Design the piece that locks a sliding work stand to its floor rail.

- The rail is HEA 100: flange 100 wide and 8 thick, web 5 thick, 96 high.
- The stand's foot is a 20 thick plate lying on the flange. It has a 13.5 hole for an M12 bolt from above, 68 from the rail's middle, and reaches 32 beyond that hole.
- Tightened to about 50 N m, the piece must pull foot and flange together with at least 6 kN.
- With the bolt slack, the stand must slide along the rail and the piece must stay with it.
- Welding dust and spatter; set by hand with one spanner.
- 96 are needed a year.

The bolt stands 18 mm outside the flange, so the piece works as a lever: a heel bears under the foot, a nose bites under the flange, and the bolt pulls between them.

I mill it from S235 flat bar, 40 wide, 52 long and 30 high. The nose is stepped down by 8, the flange's thickness, so the clamp sits level when tight. The step stands 15 from the bolt's axis, 3 mm clear of the flange's edge, because a rolled flange may be 104 wide: 1 mm is then left, where a step at 17 would overlap the flange by 1 mm. The nose reaches 12 under a flange of 100. A relief 3 deep leaves only an 8 mm wide heel touching the foot; without it, the area round the bolt could bear and take the force off the nose.

50 N m gives an M12 bolt about 21 kN. With levers of 18 and 24, the nose gets 9 kN. Bending beside the hole is 9,000 x 24 / 3,402 = 63 MPa.

That pull is for a flange of exactly 8. A rolled flange may be 7 thick; the clamp then bears on its heel's inner edge and its nose's tip, 14 and 30 from the bolt, and pulls 21 x 14 / 44 = 6.7 kN, the least it gives. This is why the nose is short: one that ended at 42 would pull only 21 x 14 / 56 = 5.25 kN there, and miss the 6 kN.

The M12 thread is in the clamp itself, so a slack clamp hangs on its bolt and slides along.

The model, in FreeCAD:

```python
"""Rail clamp. Draws the foot down on the floor rail: it rocks on its heel, and the nose toward -y bites under the rail's flange. The origin is on the bolt's axis, at the foot's underside"""

import FreeCAD as App
import Part
from FreeCAD import Vector

FLOOR_RAIL_W = 100
FLOOR_FLANGE = 8
FOOT_BOLTS = [(-245, -68), (245, 68)]
RAIL_CLAMP, RAIL_CLAMP_HEEL, RAIL_CLAMP_RELIEF = (40, 52, 30), (14, 22), 3  # a longer nose would pull too little on a flange rolled thin

RAIL_CLAMP_STEP = FOOT_BOLTS[1][1] - FLOOR_RAIL_W / 2 - 3  # a flange may be rolled 2 wider on each side, and 1 is then left clear

w, l, h = RAIL_CLAMP
clamp = Part.makeBox(w, l, h, Vector(-w / 2, RAIL_CLAMP_HEEL[1] - l, -h))
clamp = clamp.cut(Part.makeBox(w, l, RAIL_CLAMP_RELIEF, Vector(-w / 2, RAIL_CLAMP_HEEL[0] - l, -RAIL_CLAMP_RELIEF)))
clamp = clamp.cut(Part.makeBox(w, l, FLOOR_FLANGE, Vector(-w / 2, -RAIL_CLAMP_STEP - l, -FLOOR_FLANGE)))
clamp = clamp.cut(Part.makeCylinder(12 / 2, h, Vector(0, 0, -h)))

result = clamp.removeSplitter()
Part.show(result)
```
